The front wheel of a robot's track turns on a fixed axle that is shifted to tension the belt. A flat eccentric at each end does the shifting. Distances are from the inner eccentric's inner face, in mm.

- Eccentrics at 0 to 4.76 and 160.5 to 165.3, each with a 12.2 seat that has a flat 4.6 from its centre. Turning the outer one must turn the inner one equally.
- Side plates at 4.76 to 9.5 and 155.8 to 160.5, with slots 12.2 wide.
- Spacer, bore 12.8, from 9.5 to 73.2.
- Two bearings, bore 12, outward faces at 73.2 and 130.3, with a tube between them, fitted from the outer end; then a sleeve, bore 12.1, to the outer plate.
- One M6 screw at the outer end must clamp everything, even if plates and eccentrics are 5% thin.
- Each end has an M6 x 16 screw and a washer, 17 across and 3 thick, that spans the eccentric's seat. The inner pair is fitted first and serves as the axle's head.
- Load: 500 N of belt pull at 101.8.
- Slush. Two a year.

The axle has three jobs: beam, draw bolt and torsion link between the eccentrics. As a beam it carries 500 x 94.6 x 56.4 / 151 = 17,700 N mm between the plates' middles, which is 105 MPa at 11.98 mm diameter. That repeats with every change of drive, so I take stainless 303 rather than aluminium.

It is turned from 12.7 mm bar. The bar keeps its full size for 57.7 mm inside the spacer; the ends are 11.98 mm, to slide in the slots and through the bearings.

One flat at each end, 4.5 mm from the axis, fits the eccentrics' seats. Both are milled in one set-up, because any twist between them would set the wheel askew.

The length is 163.5 mm, 1.8 mm short of the outer eccentric's face. Two plates and two eccentrics, 5% thin, lose 0.95 mm together, so the screw still clamps. Both ends are tapped M6, 17 mm deep.

The model, in build123d:

```python
"""Idler axle. A draw bolt through both plates: the outer screw alone clamps eccentrics, plates, spacers and bearings, and the flats turn both eccentrics as one."""

from build123d import *

PLATE = 4.76
LEAD = 0.5  # lead-in on bores, spigots and shoulders
SLIP = 0.02  # off a shaft that slides into its bore
FRAME_W = 266
TRACK_X = 230
DISC_T = 15.875
STAR_T = 25.4
WHEEL_W = 2 * DISC_T + STAR_T
WHEEL_X = TRACK_X - WHEEL_W / 2
SMALL = (12, 18.4, 32, 10)
INNER_X, OUTER_X = FRAME_W / 2 + PLATE, 284  # the facing sides of the side plates, from the robot's middle; the wheel's spokes pass the outer one at 25, the finger gap of ISO 13854
SPAN = OUTER_X - INNER_X
AXLE_TAP = 17
IDLER_BAR = 12.7
FLAT_AT = 4.5
IDLER_GAP = 1.8  # the idler's axle stops so far short, so that its outer screw still clamps when plates and eccentrics are of thin stock
IDLER_X, IDLER_L = FRAME_W / 2 - PLATE, SPAN + 4 * PLATE - IDLER_GAP
FLOOR = (Align.CENTER, Align.CENTER, Align.MIN)
CUT = Mode.SUBTRACT


def rod(d, z0, z1, mode=Mode.ADD):
    """A round boss or hole from z0 to z1, at the current locations."""
    with Locations((0, 0, z0)):
        Cylinder(d / 2, z1 - z0, align=FLOOR, mode=mode)


def block(xs, ys, zs, mode=Mode.ADD):
    with Locations((xs[0], ys[0], zs[0])):
        Box(xs[1] - xs[0], ys[1] - ys[0], zs[1] - zs[0], align=Align.MIN, mode=mode)


def stepped(start, *steps, bore=False, lead=LEAD):
    """The (radius, z) line of a stepped shaft or bore from (diameter, end) steps, with a lead-in at both ends and on steps of more than 4 leads in diameter."""
    way, line = (1 if bore else -1), []
    for k, (d, end) in enumerate(steps):
        r = d / 2
        first = k == 0 or way * (steps[k - 1][0] - d) > 4 * lead
        last = k == len(steps) - 1 or way * (steps[k + 1][0] - d) > 4 * lead
        line += [(r + way * lead, start), (r, start + lead)] if first else [(r, start)]
        line += [(r, end - lead), (r + way * lead, end)] if last else [(r, end)]
        start = end
    return line


def spun(outside, inside=None):
    """Revolves the section between two (radius, z) lines about Z."""
    inside = inside or [(0, outside[0][1]), (0, outside[-1][1])]
    with BuildSketch(Plane.XZ) as section:
        Polygon(*outside, *reversed(inside), align=None)
    revolve(section.sketch, Axis.Z)


IDLER_OUTSIDE = stepped(0, (SMALL[0] - SLIP, 2 * PLATE + 3), (IDLER_BAR, WHEEL_X - 3 - IDLER_X), (SMALL[0] - SLIP, IDLER_L))
FLAT_L = PLATE + LEAD


def tapped_axle(line):
    length = line[-1][1]
    with BuildPart() as axle:
        spun(line)
        rod(6, 0, AXLE_TAP, CUT)
        rod(6, length - AXLE_TAP, length, CUT)
    return axle.part


with BuildPart() as axle:
    add(tapped_axle(IDLER_OUTSIDE))
    for z in (0, IDLER_L - FLAT_L):
        block((FLAT_AT, IDLER_BAR), (-IDLER_BAR, IDLER_BAR), (z, z + FLAT_L), CUT)

result = axle.part
```
